The lifting frame of a pallet robot has two side walls whose inner faces are 506 mm apart, under a 4 mm top plate. Between them, 112 mm from the frame's centre, runs this beam, one of two that carry a turntable's seat: a ring of 352 mm outside and 284 mm inside diameter, whose underside lies 16 mm below the underside of the plate. With a pallet loaded at one end, one beam takes 10.2 kN, half at each of the two places where it crosses the ring. A coupling rod passes 201 to 213 mm from the middle on one side and comes up to 73 mm below the plate; within 190 mm of the middle there are 90 mm of depth. 400 a year are needed.

This is a short beam with two point loads. The ring crosses it about 112 mm each side of the middle, 141 mm from the walls, so each 5.1 kN bends it with 719 N·m.

It is laser-cut from 8 mm S355 and stands on edge. A notch 280 wide and 16 deep lets the ring lie in the beam, with its underside on steel, so the weld does not carry the load alone.

The notch costs depth just where the moment is highest, so the belly there goes down to 80 mm. That leaves 64 mm under the ring: 719 N·m on 5,460 mm³ is 132 MPa, without help from the top plate.

From 150 to 190 mm off the middle the belly rises to 60 mm. The rod then passes 13 mm below; at the full 80 it would strike. Both ends are shaped alike, so the beam fits either way round.

Both fits leave play for laser cutting. The beam is 505.6 mm long, 0.2 mm short of the wall at each end, since one of the full 506 mm would jam if cut slightly long. The ring is 277.94 mm across at the beam's inner face, so a 278 mm notch would clear it by only 0.03 mm a side; 280 mm gives it 1 mm.

The model, in FreeCAD:

```python
"""Cross beam. The ring seat lies in its notch; its ends are shallow, to clear the coupling rod.

It is drawn lying flat: x = 0 is its middle, y = 0 the underside of the top plate, and z runs through its thickness.
"""

import math
import FreeCAD as App
import Part
from FreeCAD import Vector

DECK_TOP = 480
DECK_T = 12
LIFT_Z = 428
BEAM_X = 253
RIB_Y, RIB_T, RIB_H, RIB_BELLY, RIB_TAPER = 112, 8, 60, 80, (150, 190)  # the cross beams meet the ring seat at its quarter points
RIB_PLAY, NOTCH_PLAY = 0.2, 1  # a side, for laser cutting: to the side walls and to the ring seat
RING_H = 30
RING_STEP = 4
SEAT_D = 352
SEAT_T = 25
SEAT_SPIGOT = 3
DECK_Z = DECK_TOP - DECK_T
RING_Z = DECK_Z - RING_H - RING_STEP
SEAT_Z = RING_Z + SEAT_SPIGOT - SEAT_T

notch, deep = math.ceil(math.sqrt((SEAT_D / 2) ** 2 - (RIB_Y - RIB_T / 2) ** 2)) + NOTCH_PLAY, LIFT_Z - SEAT_Z
half = [(RIB_TAPER[0], -RIB_BELLY), (RIB_TAPER[1], -RIB_H), (BEAM_X - RIB_PLAY, -RIB_H), (BEAM_X - RIB_PLAY, 0), (notch, 0), (notch, -deep)]
points = [Vector(x, y, 0) for x, y in half + [(-x, y) for x, y in half[::-1]]]
profile = Part.Face(Part.makePolygon(points + points[:1]))

result = profile.extrude(Vector(0, 0, RIB_T))
Part.show(result)
```
